This is the hub of a sample changer's turning arm. It joins spindle, belt pulley and arm.

Datum, in mm: the turning axis; z from the upper bearing's top face; the arm reaches toward −x.

- Bearing inner ring: 23.8 across, at z = 0.
- Hollow spindle: 20.04 press seat, its head at z = 25.
- Pulley: 26 bore, seat at z = 8.5, three holes at radius 18 (60°, 180°, 300°).
- Arm pedestal: seats at z = 30, holes at (34, 0) and (45, 0), 3.15 pegs at (−26, ±9).
- Hub cover: seats at z = 33.5, holes at (−42, 0) and (46, ±14).
- Fixed stop tooth: radius 39.5 to 53.3, top at z = 21.4. Ours belongs at 180°.

Everything turns within 108 mm. The drive belt, a 210 mm loop, must go on from above past this part.

A hand may press the arm down with 30 N at x = −168, or push it against the stop with 3 N m. Indoors, dry; 3,000 yearly.

So many seats at different heights suit a die casting, in aluminium A380. The hub's face, the 25.9 mm pulley register and the 20 mm spindle bore are then cut in one set-up, so that they run true to each other.

The plate is a beam 36 mm wide, not a disc. A full 106 mm disc would need at least 2 × 106 = 212 mm of loop to pass, and the belt has 210.

The hand's 30 N pivots about the pegs at x = −26 and pulls on the two M4 screws with 30 × 142 / 65.5 = 65 N. At the hub, 26.5 mm away, the 3 mm plate sees 65 × 26.5 / 54 mm³ = 32 MPa. The alloy yields at about 160 MPa, and a 7 mm deep rib below adds stiffness.

The hub's end is 23.6 mm across, so it touches only the inner ring. All four pedestal seats lie in one plane, so the arm stands level. The stop tooth overlaps the fixed one by 1.8 mm.

CAD program (FreeCAD, mm):

```python
"""Turntable. The upper bearing's top face, z = 0 in the brief, lies at z = 60 (TOWER_TOP) here."""

import FreeCAD as App
import Part
from FreeCAD import Vector
from math import cos, radians, sin, tan

UP = Vector(0, 0, 1)
DOWN = Vector(0, 0, -1)
AXIS = [(0, 0)]


def polar(r, *angles):
    return [(r * cos(radians(a)), r * sin(radians(a))) for a in angles]


BEARING_Z = (33, 53)
BEARING_W = 7
TOWER_TOP = BEARING_Z[1] + BEARING_W
PULLEY_TOP = 68.5
SPINDLE_D = 20
TABLE_D = 106
TABLE_W = 36
TABLE_Z = 82
TABLE_TOP = 85
HUB_END = 23.6
REGISTER_D = 26
PULLEY_SCREWS, HUB_SCREWS = polar(18, 60, 180, 300), [(-42, 0), (46, -14), (46, 14)]
STOP_R = 39
STOP_Z = 79
TABLE_TOOTH = 1.7
CHANNEL_Z = 95.5
COVER = 2
LUG_X = (-25, 16)
FOOT_Z = 90
FOOT_SCREWS, FOOT_PEGS = [(34, 0), (45, 0)], [(LUG_X[0] - 1, y) for y in (-9, 9)]  # the screws lie open when the arm is run out
CAST_PILOT = 1.9
CAST_PILOT_29 = 2.6


def discs(spots, d, start, end, draft=0):
    """Round pads from start to end on z; the sides lean in by draft."""
    height = abs(end - start)
    way = UP if end > start else DOWN
    if not draft:
        return [Part.makeCylinder(d / 2, height, Vector(x, y, start), way) for x, y in spots]
    end_r = d / 2 - height * tan(radians(draft))
    return [Part.makeCone(d / 2, end_r, height, Vector(x, y, start), way) for x, y in spots]


def bar(x0, x1, width, start, end, draft):
    """A bar along x, centred on y, from start up to end; the sides lean in by draft."""
    lean = (end - start) * tan(radians(draft))
    w = width / 2
    wedge = Part.makeWedge(x0, start, -w, -w + lean, x0 + lean, x1, end, w, w - lean, x1 - lean)
    return wedge.rotated(Vector(0, 0, 0), Vector(1, 0, 0), 90)


def tooth(inner, outer, degrees_wide, angle, start, end):
    low, high = angle - degrees_wide / 2, angle + degrees_wide / 2
    points = [Vector(x, y, start) for x, y in polar(inner, high, low) + polar(outer, low, high)]
    return Part.Face(Part.makePolygon(points + points[:1])).extrude(Vector(0, 0, end - start))


def drills(holes):
    """Makes the tools for holes (mouth, direction, size, depth), each with the drill's point."""
    tools = []
    for at, along, d, depth in holes:
        shank = Part.makeCylinder(d / 2, depth, at, along)
        point = Part.makeCone(d / 2, 0, 0.3 * d, at + along * depth, along)
        tools.append(shank.fuse(point))
    return tools


HUB_SEAT, HUB_STOCK = CHANNEL_Z - COVER, 0.4


def turntable_casting():
    """A beam, so that the belt lies open to hand and eye when it is turned across."""
    # the seam of the round is turned to the side that the beam cuts away
    table_round = discs(AXIS, TABLE_D, TABLE_Z, TABLE_TOP, 2)[0].rotated(Vector(0, 0, 0), UP, 90)
    beam = table_round.common(bar(-60, 60, TABLE_W, TABLE_Z, TABLE_TOP, 2))

    pads = discs(AXIS, TABLE_W + 10, TABLE_Z, TABLE_TOP, 2)
    pads += discs(AXIS, REGISTER_D + 2 * HUB_STOCK, TOWER_TOP - HUB_STOCK, TABLE_Z, -1)
    rib = bar(12, 18, 2, PULLEY_TOP + 1, TABLE_Z, -1.5)
    pads += [rib.rotated(Vector(0, 0, 0), UP, a) for a in (60, 180, 300)]
    pads.append(bar(1.5 - STOP_R, FOOT_SCREWS[0][0] - 3, 2.4, TABLE_Z - 7, TABLE_Z, -1.5))
    pads += discs(PULLEY_SCREWS, 5.8, PULLEY_TOP - HUB_STOCK, TABLE_Z, -1.5)
    pads += discs(HUB_SCREWS, 4.6, HUB_SEAT, TABLE_TOP, -1.5)
    pads += discs(FOOT_SCREWS, 8.4, FOOT_Z, TABLE_TOP, -2)  # the pedestal's four seats lie in one plane
    pads += discs(FOOT_PEGS, 6.4, FOOT_Z, TABLE_TOP, -2)
    pads.append(tooth(STOP_R, TABLE_D / 2 - 0.4, TABLE_TOOTH, 180, TABLE_Z, STOP_Z + 0.6))

    cores = discs(PULLEY_SCREWS, CAST_PILOT_29 + 0.1, PULLEY_TOP - HUB_STOCK, PULLEY_TOP + 8, 1.2)
    cores += discs(FOOT_SCREWS, 2.9, FOOT_Z, TABLE_Z, 2)
    cores += discs(FOOT_PEGS, 3.3, FOOT_Z, TABLE_Z, 2)
    cores += discs(AXIS, SPINDLE_D - 0.5, TOWER_TOP - HUB_STOCK, TABLE_Z, 1.5)
    return beam.multiFuse(pads).removeSplitter().cut(cores)


TABLE_PILOTS = [(Vector(*p, HUB_SEAT), DOWN, CAST_PILOT, 8.2) for p in HUB_SCREWS]
HUB_STEPS = [(HUB_END, TOWER_TOP + 1), (REGISTER_D - 0.1, PULLEY_TOP)]  # shoulder for the inner ring; register and seat of the pulley

table = turntable_casting()
table = table.cut(discs(AXIS, 2 * REGISTER_D, TOWER_TOP - 1, TOWER_TOP)[0])
for d, z in HUB_STEPS:
    ring = discs(AXIS, 2 * REGISTER_D, TOWER_TOP, z)[0].cut(discs(AXIS, d, TOWER_TOP, z)[0])
    table = table.cut(ring)
table = table.cut(discs(AXIS, SPINDLE_D, TOWER_TOP, TABLE_TOP)[0])
table = table.cut(discs(FOOT_SCREWS, 4, TABLE_Z, FOOT_Z))
table = table.cut(drills(TABLE_PILOTS))

result = table.removeSplitter()
Part.show(result)
```
